A toy robot's frame has a stack of three boards, 9 mm thick in all, that must be lined up and held together while its glue sets. This piece does that, without clamps or jigs. A teacher pushes it up from below by hand.

Heights are from the underside of the stack. Each board has a slot of 14.2 × 3.2 mm on the centre line. Below the stack lies one more board, 3 mm thick, with a slot of 22.2 × 3.2 mm, and under that a flat pad closes everything off at -3 mm. On top, at +9 mm, a key 6.8 mm wide and 3 mm thick is pushed through from the rear and must bear on the stack. The space above is free to +20 mm.

Afterwards the glue carries the hops. Quantity: 1,000 a year, indoors.

The slots call for a flat piece 3 mm thick, so I laser-cut it from MDF sheet. It is a T, upside down.

The head is 22 mm wide and 3 mm deep. It catches 3.9 mm under the stack on each side of the 14.2 mm slot, fits the lower board's slot with 0.2 mm of play and ends flush at -3 mm, so the pad can lie flat.

The shank is 14 mm wide. Its eye starts exactly at +9 mm, so the key lies on the stack and keeps it within 0.2 mm of the head. The eye is 7 × 3.2 mm, 0.2 mm over the key each way, and glue fills that. The shank ends at +16 mm, which leaves 3.8 mm of board above the eye and 3.5 mm at each side. Its top corners have a 1 mm radius and start easily in the slots.

The part in FreeCAD (millimetres):

```python
"""Tie post, drawn flat: Y is the height from the underside of the stack, which itself lies PLATE_Z above the paper."""

import FreeCAD as App
import Part
from FreeCAD import Vector

BOARD = 3  # set to each batch as measured
PLAY = 0.2  # in every slot and eye; glue fills it
SLOT = BOARD + PLAY
EYE_W = 7
PLATE_Z = 54
PLATE_TOP = PLATE_Z + BOARD
DECK_LAYERS = 2
DECK_TOP = PLATE_TOP + DECK_LAYERS * BOARD
POST_W = 14
POST_RISE = 7
POST_R = 1
POST_HEAD_W = 22

grip = DECK_TOP - PLATE_Z
post_top = grip + POST_RISE

post = Part.makeBox(POST_W, post_top, BOARD, Vector(-POST_W / 2, 0, 0))
top_corners = [
    e for e in post.Edges
    if e.CenterOfMass.y > post_top - 0.001 and abs(e.CenterOfMass.x) > POST_W / 2 - 0.001
]
post = post.makeFillet(POST_R, top_corners)

head = Part.makeBox(POST_HEAD_W, BOARD, BOARD, Vector(-POST_HEAD_W / 2, -BOARD, 0))
eye = Part.makeBox(EYE_W, SLOT, BOARD, Vector(-EYE_W / 2, grip, 0))
post = post.fuse(head).cut(eye).removeSplitter()

result = post
Part.show(result)
```
